- A stove's folding side wall tips gently inward until the lid is on. This piece holds it to the rear panel meanwhile, and is turned by a gloved finger.
- Datum: its pivot, an M3 screw square to the wall; x toward the rear panel, z out from the wall's outer face.
- A spacer 8 mm in diameter holds the piece 5 mm off the wall. A disc spring 8 mm in diameter lies on top, under the screw's head.
- The rear panel's rim starts at x 7, ends at x 13 and stands out to z 4.6. It runs well above and below the pivot.
- A quarter turn must free the rim.
- Friction to overcome: about 170 N mm, with no more than 20 N at the finger.
- The wall pulls with less than 1 N.
- Warm, outdoors, 2,000 a year.

With so little pull, the finger decides the shape, not strength. The catch is a small strip of 1 mm titanium grade 2, laser cut, bent once and tumbled smooth.

The nose reaches 14 mm from the pivot, right across the rim, and passes over it with 0.4 mm to spare. The strip is 10 mm wide. Turned a quarter, its edge is 5 mm from the pivot and clears the rim by 2 mm, so the wall can fold.

At the other end a tab is bent outward, 9 mm high overall, for a gloved finger to push. It stands about 12.5 mm from the pivot, so the friction takes 170/12.5 = 14 N. That is an estimate until the spring has been tried.

The nose has 3 mm corners, and so has the tab, since both are handled.

CAD program (FreeCAD, mm):

```python
"""Wall catch. The side wall tips inward; this turns over the rear panel's rim and keeps the wall up.

The origin is on the pivot, in the catch's underside, 5 mm out from the wall's outer face.
"""

import math

import FreeCAD as App
import Part
from FreeCAD import Vector

T, R = 1, 1
M3_HOLE = 3.2
CATCH_W, CATCH_NOSE, CATCH_TAIL, CATCH_TAB = 10, 14, 11, 7

w = CATCH_W / 2
bend = T + R
top = bend + CATCH_TAB


def pt(x, z):
    return Vector(x, -w, z)


def bend_arc(radius):
    """Quarter circle from the catch's flat to its tab."""
    d = radius * math.sqrt(0.5)
    return Part.Arc(
        pt(-CATCH_TAIL, bend - radius),
        pt(-CATCH_TAIL - d, bend - d),
        pt(-CATCH_TAIL - radius, bend),
    ).toShape()


profile = Part.Wire([
    Part.makeLine(pt(CATCH_NOSE, 0), pt(-CATCH_TAIL, 0)),
    bend_arc(bend),
    Part.makeLine(pt(-CATCH_TAIL - bend, bend), pt(-CATCH_TAIL - bend, top)),
    Part.makeLine(pt(-CATCH_TAIL - bend, top), pt(-CATCH_TAIL - R, top)),
    Part.makeLine(pt(-CATCH_TAIL - R, top), pt(-CATCH_TAIL - R, bend)),
    bend_arc(R),
    Part.makeLine(pt(-CATCH_TAIL, T), pt(CATCH_NOSE, T)),
    Part.makeLine(pt(CATCH_NOSE, T), pt(CATCH_NOSE, 0)),
])
catch = Part.Face(profile).extrude(Vector(0, CATCH_W, 0))

corners = []
for edge in catch.Edges:
    c = edge.CenterOfMass
    at_end = abs(c.x - CATCH_NOSE) < 1e-4 or abs(c.z - top) < 1e-4
    if at_end and abs(abs(c.y) - w) < 1e-4:
        corners.append(edge)
catch = catch.makeFillet(3, corners)

catch = catch.cut(Part.makeCylinder(M3_HOLE / 2, T + 2, Vector(0, 0, -1)))

result = catch
Part.show(result)
```
